- Closes the rear of a drone's hollow tail panel, just ahead of a hinged control surface, and holds that surface's hinges.
- The surface is 590 mm long, with a round nose of 5.8 mm radius on the hinge line.
- Datum: the middle of the hinge line. The web's rear face lies 11 mm ahead of it.
- Four hinge lugs, 2 mm thick, sit 2.9 and 291.5 mm to each side. Each has a tang 4 mm high and 5 mm long to be bonded in.
- The panel's skins are 13.5 mm apart at the web's rear face, and further apart ahead of it.
- A stalled servo pulls 136 N at the middle; the two inner lugs share it.
- Foam is poured against the front face. The rear face is open to the weather.
- Two an aircraft, 80 a year.

A straight strip with four slots is laser work, and plywood bonds well to the skins, the lugs and the foam. The rear face sees rain through the hinge gap, so the strip is varnished except where it is glued.

- **604 mm long**, 7 mm past each end of the surface.
- **13.2 mm high**, which leaves at least 0.15 mm of glue to each skin.
- **3 mm thick.** A lug's tang then has 2 x (2 + 4) x 3 = 36 mm² of bond, and half the stalled pull, 68 N, loads it with 1.9 MPa. The tang also reaches about 2 mm out of the front.
- **Slots 2.2 x 4.2 mm**, 0.1 mm of glue all round the tang.
- **No other openings**, so with its four slots plugged the strip also dams the foam.

The nose of the surface turns 5.2 mm behind the rear face.

CAD program (build123d, mm):

```python
"""Ruddervator web."""

import math
from build123d import *

GLUE = 0.1  # bond line
PLATE = 3
MIN = Align.MIN
CUT = Mode.SUBTRACT
CREST, WEDGE = 0.3, 0.7  # the section is thickest at the first, and straight behind the second
TAIL_TOP, TAIL_FOOT = (-680, 1146, 160), (-30, 1080, 160)
TAIL_FOIL = ((0.06, 0.3), (0.06, 0.3))
RUDDERVATOR = dict(x=-342, length=590, chord=45, r=5.8, ahead=38, travel=25, arm=11, sweep=0)
HORN_T = 3
LUG_T = 2
LUG_PLAY = 0.3
END_PLAY = 2.5  # each side of the outer lugs; those beside the horn locate the surface
WEB_AHEAD, WEB_BEYOND = 11, 7  # rear web, from the hinge line and past the surface's ends
HERE = Location()


def spot(origin, z=(0, 0, 1), x=None):
    """A place whose z points along z."""
    return Location(Plane(origin=origin, x_dir=x, z_dir=z))


def block(x, y, z, mode=Mode.ADD, place=HERE):
    """A box from and to along each axis."""
    with Locations(place * Pos(x[0], y[0], z[0])):
        Box(x[1] - x[0], y[1] - y[0], z[1] - z[0], align=MIN, mode=mode)


def about(size, middle=0):
    return middle - size / 2, middle + size / 2


FIN = ((TAIL_TOP, TAIL_FOOT), TAIL_FOIL)


def station(panel, x):
    """Leading edge and chord of a panel at x."""
    (x0, *a), (x1, *b) = panel[0]
    return [u + (v - u) * (x - x0) / (x1 - x0) for u, v in zip(a, b)]


def fullness(u, nose):
    """Height of a side at the fraction u of the chord, and its slope: elliptic nose, parabolic back, straight tail."""
    if u < nose:
        h = math.sqrt(max(1 - (1 - u / nose) ** 2, 1e-12))
        return h, (1 - u / nose) / nose / h
    bow = 1 / ((WEDGE - CREST) * (2 - WEDGE - CREST))
    v = min(max(u, CREST), WEDGE) - CREST
    return 1 - bow * v * v - 2 * bow * v * max(u - WEDGE, 0), -2 * bow * v


def on_foil(panel, x, y, side=1, out=0):
    """A place on the upper (1) or lower (-1) side, out from the skin's inner face, with z square to it."""
    (le, chord), (high, nose) = station(panel, x), panel[1][side < 0]
    h, slope = fullness((y - le) / chord, nose)
    normal = Vector(0, -high * slope, side).normalized()
    return spot(Vector(x, y, side * high * chord * h) + normal * out, normal, (1, 0, 0))


def hinge_place(panel, flap):
    """The middle of a hinge line, in the panel: x along it, y toward the trailing edge."""
    edge = lambda x: Vector(x, sum(station(panel, x)), 0)
    along = (edge(flap["x"] + 1) - edge(flap["x"])).normalized()
    camber = (panel[1][0][0] - panel[1][1][0]) / 2 * -fullness(1, CREST)[1]
    aft = Vector(-along.Y, along.X, -camber)
    return spot(edge(flap["x"]) - aft * flap["chord"], along.cross(aft), along)


NOTCH, END_NOTCH = LUG_T + 2 * LUG_PLAY, LUG_T + 2 * END_PLAY


def lug_places(flap):
    inner = HORN_T / 2 + GLUE + NOTCH / 2
    return [Pos(s * x, 0, 0) for s in (-1, 1) for x in (inner, flap["length"] / 2 - END_NOTCH / 2)]


panel = FIN
flap = RUDDERVATOR

hinge, heights = hinge_place(panel, flap), []
for x in about(flap["length"] + 2 * WEB_BEYOND):
    p = (hinge * Pos(x, -WEB_AHEAD, 0)).position
    heights += [abs((hinge.inverse() * on_foil(panel, p.X, p.Y, side)).position.Z) for side in (1, -1)]
with BuildPart() as part:
    block(about(flap["length"] + 2 * WEB_BEYOND), (-WEB_AHEAD - PLATE, -WEB_AHEAD), about(round(2 * min(heights) - 0.15, 1)))
    for place in lug_places(flap):
        block(about(LUG_T + 0.2), (-20, 0), about(4.2), CUT, place)

result = part.part
```
